- Jamb at the lock side of a door opening, in the end of a winding machine's drive housing. The door's lock grips behind it, and it carries the switch that stops the machine when the door opens.
- It stands in the corner of a side wall, between floor and roof, 1,120 mm apart. Datum: wall's inner face, floor's top and the housing's end plane.
- The lock's tongue reaches to 18 mm from the wall, 560 mm up. Its gripping face lies 8 mm inside the end plane.
- The switch is an M12 x 1 barrel with a nut on each side, 18 mm across flats. Its axis lies 19 mm from the wall and 920 mm up, square to the door.
- During assembly a gearbox slides in through the opening and passes 42 mm from the wall.
- Loads: the lock's pull, by hand.
- Make 40 a year.

Flat bar already has the section this job needs: 30 x 8 mm S235, sawn to 1,120 mm, drilled once and welded into the corner. It is then stress-relieved and painted with the headstock.

- **Width:** 30 mm puts 12 mm of bar in front of the lock's tongue, and leaves 12 mm for the gearbox to slide past.
- **Thickness:** 8 mm, flush with the end plane, brings the back face to where the tongue grips. A thinner bar would leave the door loose.
- **Switch hole:** 12.5 mm for the M12 barrel, whose two nuts set its distance from the door. The hole lies 11 mm from the free edge. The nut's corners reach 10.4 mm, so it seats fully, and 8.6 mm stays free between nut and wall.
- **Full length:** one strip from floor to roof serves both lock and switch, so neither needs a bracket of its own.

The part in build123d (millimetres):

```python
"""Lock jamb. The origin is the middle of its outer face, which lies in the housing's end plane; X points away from the wall, Y up and Z into the housing."""

from build123d import *

BED_W = 570
TAB_T = 25
CHANNEL_H = 100
DECK_T = 10
DECK_Z = TAB_T + CHANNEL_H + DECK_T
WAY_T = 25
WAY_Z = DECK_Z + WAY_T
HEAD_TOP = 1310
WALL_T, ROOF_T, PLATE_T = 8, 10, 20
INNER_W = BED_W - 2 * WALL_T
FLOOR_Z, ROOF_Z = WAY_Z + PLATE_T, HEAD_TOP - ROOF_T
STRIP_W, STRIP_T = 30, 8
DOOR_Z = (FLOOR_Z + ROOF_Z) / 2
JAMB_Y, INTERLOCK_Y, INTERLOCK_Z = (INNER_W - STRIP_W) / 2, -258, 1100
SENSOR_HOLE = 12.5
STANDING = (Align.CENTER, Align.CENTER, Align.MIN)
HANGING = (Align.CENTER, Align.CENTER, Align.MAX)


def drill(places, d, depth):
    with Locations(*places):
        Cylinder(d / 2, depth, align=HANGING, mode=Mode.SUBTRACT)


def make_hinge_jamb():
    with BuildPart() as strip:
        Box(STRIP_W, ROOF_Z - FLOOR_Z, STRIP_T, align=STANDING)
    return strip.part


# Carries the door's interlock
with BuildPart() as strip:
    add(make_hinge_jamb())
    drill([(JAMB_Y + INTERLOCK_Y, INTERLOCK_Z - DOOR_Z, STRIP_T)], SENSOR_HOLE, STRIP_T)

result = strip.part
```
